We need the hub that carries a free-running rear wheel of an outdoor sweeping robot: 400 a year. Take the inboard bearing's inboard face as zero, measuring outward along the axle.

- Two 6205-2RS bearings (25 × 52 × 15 mm), sealed on both sides, sit at 0–15 and 45–60. A sleeve on the fixed axle spaces their inner rings.
- The wheel's 5 mm steel disc seats at 43, facing outward. It has a 66.2 mm centre hole and four 9 mm holes on a 94 mm circle for M8 bolts from outside.
- Inboard of the disc, the rim leaves 134 mm of diameter.

The tyre is 254 mm across, with its middle at 36. It carries 1.3 kN, and up to 1 kN sideways at the floor when it slides into a kerb. Expect rain and grit.

The hub must hold two bearings in line and give the wheel a square seat. I turn it from free-cutting steel, because nothing is welded to it, and zinc plate it against rain.

The body is 66 mm across, so it centres the wheel's 66.2 mm hole and leaves 7 mm of wall round the bearings. Both seats are bored to 51.98 mm, which grips the outer rings by 0.02 mm. Between them the bore narrows to 46 mm, leaving a 3 mm shoulder for each ring.

The side force gives 1,000 N × 0.127 m = 127 N m. Over bearing centres 45 mm apart, that is 2.8 kN on each. The wheel's load adds up to 0.8 kN, and 3.6 kN is under half of a 6205's static rating of 7.8 kN.

The flange is 116 mm across, inside the 134 mm rim, and 10 mm thick. Four M8 threads run through it, so the bolts get 10 mm of thread and need no nuts behind the wheel.

The part in FreeCAD (millimetres):

```python
"""Wheel hub."""

import math
import FreeCAD as App
import Part
from FreeCAD import Vector

HUB_LENGTH = 60
HUB_FLANGE = (33, 10)
WHEEL_PCD = 94
BEARINGS = {6205: (25, 52, 15, 33.6), 6204: (20, 47, 14, 28.6), 6003: (17, 35, 10, 22.8), "idler": (10, 60, 16, 16.4)}  # bore, outside, width, inner ring
SEAT_FIT = 0.02


def circle_of(diameter, count, start=0):
    return [(diameter / 2 * math.cos(a), diameter / 2 * math.sin(a)) for a in (math.radians(start + 360 * k / count) for k in range(count))]


def stepped(outside, bore, edge=0.5):
    """Half the section of a turned piece along z, from (diameter, length) steps, with a lead-in chamfer on each outward corner; inner corners stay sharp."""
    def chain(steps):
        z, points = 0, []
        for diameter, length in steps:
            points += [Vector(diameter / 2, 0, z), Vector(diameter / 2, 0, z + length)]
            z += length
        return points
    ring = chain(outside) + chain(bore)[::-1]
    points = []
    for before, corner, after in zip(ring[-1:] + ring, ring, ring[1:] + ring):
        a, b = before - corner, after - corner
        if a.cross(b).y > 0 and min(a.Length, b.Length) > 2.2 * edge:
            points += [corner + a * (edge / a.Length), corner + b * (edge / b.Length)]
        else:
            points.append(corner)
    return Part.Face(Part.makePolygon(points + points[:1]))


_, seat, width, _ = BEARINGS[6205]
section = stepped([(66, HUB_FLANGE[0]), (WHEEL_PCD + 22, HUB_FLANGE[1]), (66, HUB_LENGTH - sum(HUB_FLANGE))], [(seat - SEAT_FIT, width), (46, HUB_LENGTH - 2 * width), (seat - SEAT_FIT, width)])
hub = section.revolve(Vector(0, 0, 0), Vector(0, 0, 1), 360)
hub = hub.cut([Part.makeCylinder(4, HUB_LENGTH, Vector(x, y, 0)) for x, y in circle_of(WHEEL_PCD, 4, 45)])

result = hub
Part.show(result)
```
